We need 150 soft covers a year for the first link of an index finger in a powered glove, worn on bare skin and carrying a stiff line guide outside. Measured forward from the knuckle's axis, a stretch-cloth gusset ends about 15 mm ahead; the finger's middle joint, 21 mm wide and bending from 0 to 90°, is at 43 mm; and there the next link's cover, 22 mm across outside, must join on without being stretched as the joint bends. The guide outside has a 24 mm bore and a window on the thumb's side, 3 mm long and 5 wide, at 30 mm; it is open on the back up to 23 mm, in a slot 12.6 mm wide; therapists must see skin there and at the joint, and the palm and the web toward the middle finger must stay free up to 22 mm.

Cloth-backed neoprene, 1 mm thick, is soft on the skin and gives a little for a swollen finger. It is cut flat with all its openings and sewn to a tube, so a change of size needs only a new pattern.

The 22 mm bore passes the 21 mm joint and takes the next cover inside it; with its wall it fills the guide's 24 mm. At the front, two ears reach 2.5 mm past the joint's axis. The covers are tacked together there, where bending changes no length. Below the ears the edge is cut back at 45° to leave room for the fold of a bent finger. The next cover's designer is asked to cut its rear edge back at 45° too, so that the two edges meet only at the full 90°. With 30° on both they would meet at 60°, and at 90° each would run 5 mm past the middle of the fold. The cut still leaves this cover 9 mm long under the finger.

An oval window, 6 mm long and 12 wide, lies 19.5 mm ahead of the knuckle, inside the guide's slot. Half an oval at the joint shows more skin, and there is a small window on the thumb's side. The rear edge slants to meet the gusset, and a relief clears palm and web up to 22 mm.

CAD program (CadQuery, mm):

```python
"""Index MCP sleeve."""

import math
import cadquery as cq

LINK = 43
POSE = 27
BORE = 11
WINDOWS = [(19.5, 6, 12, 0), (30, 3, 5, 72)]
CLOTH = 1  # sleeves are cloth-backed neoprene with the rubber skin outside; each fits into the one behind it
EAR_R = 3.5
CREASE = 45  # degrees that a sleeve is cut back under a joint, half the middle joint's bend
WINDOW_L, WINDOW_W = 4.6, 12  # lens in the back of a straight joint
WEB_CLEAR, WEB_HIGH, WEB_SIDE = 22, 3, 6  # a first sleeve leaves web and palm free: so far past the knuckle, up to this z and y
GUSSET = 15
RING_GAP = 0.6
CORNER_R = 1


def tan(degrees):
    return math.tan(math.radians(degrees))


def lens(x, length, width, angle, r):
    """A cutter for an oval opening in cloth that is rolled about x; its wall is square to the cloth."""
    return (
        cq.Workplane("XY", origin=(x, 0, 0.5 * r))
        .ellipse(length / 2, 0.5 * width / 2)
        .workplane(offset=r)
        .ellipse(length / 2, 1.5 * width / 2)
        .loft()
        .rotate((0, 0, 0), (1, 0, 0), -angle)
    )


def sleeve_room():
    """A sleeve's side view."""
    tall = BORE + 4
    start = GUSSET / math.cos(math.radians(POSE / 2))
    rear = [(start - z * tan(POSE / 2), z) for z in (tall, -tall)]
    front = [
        (LINK - tall * tan(CREASE), -tall),
        (LINK - EAR_R * tan(CREASE), -EAR_R),
        (LINK + EAR_R - 1, -EAR_R / 2),
        (LINK + EAR_R - 1, EAR_R / 2),
        (LINK - RING_GAP, EAR_R),
        (LINK - RING_GAP, tall),
    ]
    outline = rear + front
    profile = cq.Sketch().polygon(outline + outline[:1]).vertices().fillet(CORNER_R)
    return cq.Workplane("XZ").placeSketch(profile).extrude(20, both=True)


def web_relief():
    outline = [
        (-10, WEB_HIGH),
        (WEB_CLEAR - 8, WEB_HIGH),
        (WEB_CLEAR, -WEB_HIGH - 2),
        (WEB_CLEAR, -20),
        (-10, -20),
    ]
    profile = (
        cq.Sketch()
        .polygon(outline + outline[:1])
        .vertices(cq.selectors.BoxSelector((0, -10, -1), (30, 10, 1)))
        .fillet(4)
    )
    return cq.Workplane("XZ", origin=(0, WEB_SIDE, 0)).placeSketch(profile).extrude(40)


# A long tube about x, with its seam below
tube = (
    cq.Workplane(cq.Plane(origin=(-60, 0, 0), xDir=(0, 0, -1), normal=(1, 0, 0)))
    .circle(BORE + CLOTH)
    .circle(BORE)
    .extrude(120)
)

sleeve = tube.intersect(sleeve_room())
for window in WINDOWS + [(LINK, WINDOW_L, WINDOW_W, 0)]:
    sleeve = sleeve.cut(lens(*window, BORE))

result = sleeve.cut(web_relief())
```
